Holds one geared rotor drive in the arm of a toy quadcopter. Datum: rotor's axis at the shells' seam, z up, arm's outer end toward +x; millimetres.
- Two bronze bushes, 5 × 2 thick, on the axis: z −7.5 to −5.5 and 5 to 7.
- Motor 7 × 20 at x −9.8, front face z −9.6, shaft down. It goes in from above with its pinion on, 3.6 across, at z −13.6 to −10.1. The gears allow centres from 9.68 to 9.92.
- Gear 17.2 across turns at z −13.2 to −11.2, its hub up to −7.8.
- Lower shell: ledge at z −10.4, room of radius 10.1 round the rotor and 4.7 round the motor at the ledge, 10.3 and 4.9 at z −2; outer slot 16.6 wide, open downward.
- Upper shell: 7.5 hole on the axis, underside at z 5.15 beside it; toward the arm's outer end it steps down, from radius 5, to z 2.6 under the guard's seat.
- A 1.7 screw passes at x −28, between bosses at z −1.2 and 0.
- Two 0.8 motor leads pass at x −19.
- Lift 0.43 N; the gear must not strike the ground, at z −36.
- 800,000 yearly.

The centres may stray by only 0.12 mm, so motor and bushes share one moulding. Acetal suits it: it takes up almost no water and springs well. One mould half forms both the motor's seat and the lower bush's. The other forms the upper bush's, 12.5 mm higher, so an offset between the halves tilts the shaft and moves the gear by nearly half as much: 0.05 mm of offset uses up 0.02 of the 0.12.

Bushes press into a 7 mm tower, 0.05 mm tight. The motor's front presses into a short seat, 0.1 mm tight, against two small ledges. Above that the sleeve is relieved but for four ribs, and windows let it spring.

Three thin gussets stand round the tower and carry the lift into the upper shell at z 5.1. A tail 1.2 mm thick runs inward, where the shell screw passes through its eye and the bosses clamp it. A small fork on the tail pinches the motor's leads.

Under the tail only the lower mould half can form the sleeve's side. The sleeve's own draft widens it downward, which would leave an undercut of 0.1 mm there. So that strip of the sleeve is thickened to a radius of 4.65 at the plate and 4.74 at the tail, and drafts the other way.

Below the plate a curved shield reaches down to z −23, nearly 10 mm under the gear. Its arc makes it stiff with a wall of about 1 mm.

The part in FreeCAD (millimetres):

```python
"""Carrier."""

import math
import FreeCAD as App
import Part
from FreeCAD import Vector

ROTOR_U = 106
DRAFT, FINE_DRAFT = 1.0, 0.6
MODULE, PINION_TEETH, GEAR_TEETH, CENTRE_ALLOWANCE = 0.3, 9, 56, 0.05
CENTRES = MODULE * (PINION_TEETH + GEAR_TEETH) / 2 + CENTRE_ALLOWANCE
MOTOR_U = ROTOR_U - CENTRES
GEAR_Z = -13.2
MOTOR_D = 7
MOTOR_Z = -9.6
MOTOR_SEAT_L = 2.6
PLATE_Z, PLATE_R, SLEEVE_R, SLEEVE_TOP = -10.4, 10, 4.5, 3
TOWER_D, TOWER_TOP, GUSSET_TOP, GUSSET_ANGLE = 7, 7, 5.1, 55
BUSH_D = 5
BUSH_L = 2
LOWER_BUSH_Z = -7.5
BUSH_PRESS = 0.05
MOTOR_PRESS = 0.1
TAIL_T, TAIL_W, FORK_U, FORK_H = 1.2, 3.4, 87, 3
FOOT_Z, FOOT_R, FOOT_W, FOOT_TIP_W = -23, 8.95, 16, 8
NECK_SCREW_U = 78
COMB_SLOT = 1.5

ORIGIN, Z_AXIS = Vector(0, 0, 0), Vector(0, 0, 1)


def tan(degrees):
    return math.tan(math.radians(degrees))


def polar(r, degrees, u=0):
    return u + r * math.cos(math.radians(degrees)), r * math.sin(math.radians(degrees))


def post(x, y, d, root, tip, draft=DRAFT):
    """A drafted boss or core pin along z, d across at its tip."""
    wide = d / 2 + abs(tip - root) * tan(draft)
    return Part.makeCone(wide, d / 2, abs(tip - root), Vector(x, y, root), Vector(0, 0, tip - root))


def block(x0, x1, y0, y1, z0, z1):
    return Part.makeBox(x1 - x0, y1 - y0, z1 - z0, Vector(x0, y0, z0))


def outline(points):
    corners = [Vector(*p) for p in points]
    return Part.makePolygon(corners + corners[:1])


def oblong(x0, x1, y0, y1, z, grow=0):
    """A level rectangle."""
    return outline([(x0 - grow, y0 - grow, z), (x1 + grow, y0 - grow, z), (x1 + grow, y1 + grow, z), (x0 - grow, y1 + grow, z)])


def rib(x0, x1, y0, y1, root, tip, draft=DRAFT):
    """A drafted rib, pad or pocket along z, of that size at its tip."""
    return Part.makeLoft([oblong(x0, x1, y0, y1, root, abs(tip - root) * tan(draft)), oblong(x0, x1, y0, y1, tip)], True, True)


def turned(points):
    """A solid of revolution about z from (radius, height) corners."""
    return Part.Face(outline([(r, 0, z) for r, z in points])).revolve(ORIGIN, Z_AXIS, 360)


def teardrop(big, small, z):
    """The outline round a rotor's gear and its motor."""
    a = math.degrees(math.acos((small - big) / CENTRES))
    p, q = Vector(*polar(big, a, ROTOR_U), z), Vector(*polar(small, a, MOTOR_U), z)
    p2, q2 = Vector(p.x, -p.y, z), Vector(q.x, -q.y, z)
    return Part.Wire([Part.Arc(p2, Vector(ROTOR_U + big, 0, z), p).toShape(), Part.LineSegment(p, q).toShape(),
                      Part.Arc(q, Vector(MOTOR_U - small, 0, z), q2).toShape(), Part.LineSegment(q2, p2).toShape()])


PLATE_T = MOTOR_Z - PLATE_Z + 0.2


def tower_bore():
    seat, upper = (BUSH_D - BUSH_PRESS) / 2, TOWER_TOP - BUSH_L
    lower = LOWER_BUSH_Z + BUSH_L
    return turned([(0, PLATE_Z - 1), (2.8, PLATE_Z - 1), (2.7, LOWER_BUSH_Z - 0.4), (seat, LOWER_BUSH_Z), (seat, lower), (2.27, lower), (2.15, upper),
                   (seat, upper), (seat, TOWER_TOP + 1), (0, TOWER_TOP + 1)])


def motor_ledge_way():
    """The strip across the motor's seat in which its two ledges lie."""
    return rib(-1.1, 1.1, -6, 6, MOTOR_Z + MOTOR_SEAT_L + 1, PLATE_Z - 1, draft=3)


def motor_bore():
    """A short press seat for the motor's front, open below but for two ledges, and above it four ribs that grip the case."""
    seat, top = (MOTOR_D - MOTOR_PRESS) / 2, SLEEVE_TOP + 1
    plain = turned([(0, PLATE_Z - 1), (seat, PLATE_Z - 1), (seat, SLEEVE_TOP - 0.5), (seat + 0.45, top), (0, top)])
    ledges = motor_ledge_way().cut(block(-5, 5, -2.3, 2.3, -20, 0)).cut(block(-5, 5, -9, 9, MOTOR_Z, 0))
    relief = turned([(0, MOTOR_Z + MOTOR_SEAT_L), (seat + 0.08, MOTOR_Z + MOTOR_SEAT_L), (seat + 0.2, top), (0, top)])
    for a in (45, -45):
        relief = relief.cut(rib(-5, 5, -0.25, 0.25, MOTOR_Z, top + 1, draft=FINE_DRAFT).rotated(ORIGIN, Z_AXIS, a))
    return plain.cut(ledges).fuse(relief).removeSplitter()


def carrier_foot():
    """A curved shield, stiff by its arc, which keeps the gear off the ground."""
    lean = (PLATE_Z - FOOT_Z) * tan(0.55)
    shell = turned([(FOOT_R, PLATE_Z), (PLATE_R, PLATE_Z), (PLATE_R - lean, FOOT_Z), (FOOT_R + lean, FOOT_Z)])
    half = [(FOOT_W / 2, PLATE_Z + 0.1), (FOOT_W / 2 - 0.3, GEAR_Z - 1), (FOOT_TIP_W / 2, FOOT_Z + 0.05)]
    front = Part.Face(outline([(3, y, z) for y, z in (*half, *((-y, z) for y, z in half[::-1]))])).extrude(Vector(PLATE_R, 0, 0))
    tip_corners = [e for e in front.Edges if e.CenterOfMass.z < FOOT_Z + 1 and abs(e.CenterOfMass.y) > 1]
    return shell.common(front.makeFillet(3, tip_corners))


motor, eye = -CENTRES, NECK_SCREW_U - ROTOR_U

plate = Part.Face(teardrop(PLATE_R, SLEEVE_R + 0.15, PLATE_Z)).extrude(Vector(0, 0, PLATE_T)).translated(Vector(-ROTOR_U, 0, 0))
pocket = Part.makeCylinder(PLATE_R - 1.3, 2, Vector(0, 0, PLATE_Z)).cut(block(-20, -4.2, -10, 10, -20, 0))
carrier = plate.cut(pocket)

tower = post(0, 0, TOWER_D, PLATE_Z, TOWER_TOP, FINE_DRAFT)
sleeve = post(motor, 0, 2 * SLEEVE_R, PLATE_Z, SLEEVE_TOP, FINE_DRAFT)
strip = post(motor, 0, 2 * SLEEVE_R + 0.3, -TAIL_T, PLATE_Z + PLATE_T, FINE_DRAFT)  # under the tail the lower mould half forms the sleeve, so it narrows downward
strip = strip.common(block(motor - 5, motor, -TAIL_W / 2, TAIL_W / 2, PLATE_Z, 0))
web = rib(motor + 3.8, -3, -0.4, 0.4, PLATE_Z, SLEEVE_TOP - 0.5, draft=FINE_DRAFT)

side = [(3, PLATE_Z), (PLATE_R - 0.4, PLATE_Z), (PLATE_R - 0.4, PLATE_Z + 1.4), (5.1, -4.5), (4.8, GUSSET_TOP), (3, GUSSET_TOP)]
gusset = Part.Face(outline([(x, -1, z) for x, z in side])).extrude(Vector(0, 2, 0))
gusset = gusset.common(rib(0, 12, -0.4, 0.4, PLATE_Z - 1, TOWER_TOP, draft=FINE_DRAFT))
gussets = [gusset.rotated(ORIGIN, Z_AXIS, a) for a in (-GUSSET_ANGLE, 0, GUSSET_ANGLE)]  # their tops carry the rotor's lift into the upper shell

# the tail is clamped between the shells' bosses
tail = block(eye, motor, -TAIL_W / 2, TAIL_W / 2, -TAIL_T, 0)
tail = tail.fuse(Part.makeCylinder(2.5, TAIL_T, Vector(eye, 0, -TAIL_T)))
tail = tail.cut(Part.makeCylinder(1, TAIL_T + 2, Vector(eye, 0, -TAIL_T - 1)))

fork = FORK_U - ROTOR_U  # it pinches the motor's leads
tine = rib(fork - 0.8, fork + 0.8, COMB_SLOT / 2 + 0.05, TAIL_W / 2 - 0.08, -0.1, FORK_H)
tines = [tine, tine.mirror(ORIGIN, Vector(0, 1, 0))]

for solid in (tower, sleeve, strip, web, *gussets, tail, *tines, carrier_foot()):
    carrier = carrier.fuse(solid).removeSplitter()

carrier = carrier.cut(tower_bore())
carrier = carrier.cut(motor_bore().translated(Vector(motor, 0, 0)))
carrier = carrier.cut(rib(motor - 1.2, motor + 1.2, -6, 6, SLEEVE_TOP + 1, MOTOR_Z + 5))  # windows let the sleeve spring

result = carrier.removeSplitter()
Part.show(result)
```
